- Stiffens the 3 mm sheet bottom of a stainless valve linkage and passes the thrust from a collar to the two side walls.
- Datum: the collar's axis, and the sheet's upper face as z = 0.
- The collar's neck, 32 mm across, turns in it. A retaining ring on the neck bears on its top at a radius of about 17.5 mm; the ring's groove can follow, up to z 8.
- Side walls: inner faces at x ±35, from y -25 to 14. The front bend starts at y -24.9. The sheet bottom runs on to y 26.
- Two M4 set screws at x ±20, y 0 are screwed down through it onto the collar's shoulder, and jack it up against the ring with 1.2 kN each.
- Thrust: 1,000 N, up or down.
- Wet plant rooms.
- 5,000 needed a year.

The worst case is thrust on top of the screws' preload. Half the plate then sees at most 500 x 35 + 1,200 x 20 - 1,700 x 11 = 23 N m, where 11 mm is the mean arm of half the ring. Beside the 32.3 mm hole only 16.6 mm of width is left. At 6.35 mm thick that gives about 200 MPa, level with the proof strength of 304, so it goes on the list for a load trial. In 3 mm it would be over four times as much.

I laser-cut it from 1/4 in stainless 304, the same grade as the walls, so that it can be welded along both sides. It is 69.3 mm wide, 0.3 mm clear of each wall. Behind the walls its corners are cut off at 45 degrees. The M4 threads run through the full thickness, 1.6 diameters.

CAD program (CadQuery, mm):

```python
"""Foot plate. Carries the valve's thrust from the collar to both sides."""

import cadquery as cq

SIDE = 38
FRONT = -31
BACK = 14
SHEET, SHEET_R = 3.04, 3.04
BED_T = 6.35
BED_END = 24
NECK_D = 32
NECK_PLAY = 0.3
LOCK_SCREWS = [(-20, 0), (20, 0)]

tapped = True

half, front = SIDE - SHEET - 0.3, FRONT + SHEET + SHEET_R
plate = (
    cq.Workplane("XY", origin=(0, front, 0))
    .box(2 * half, BED_END - front, BED_T, centered=(True, False, False))
    .edges("|Z and >Y")
    .chamfer(BED_END - BACK)
    .faces(">Z")
    .workplane(origin=(0, 0, 0))
    .hole(NECK_D + NECK_PLAY)
)
if tapped:
    plate = (
        plate.faces(">Z")
        .workplane(origin=(0, 0, 0))
        .pushPoints(LOCK_SCREWS)
        .hole(4)
    )

result = plate
```
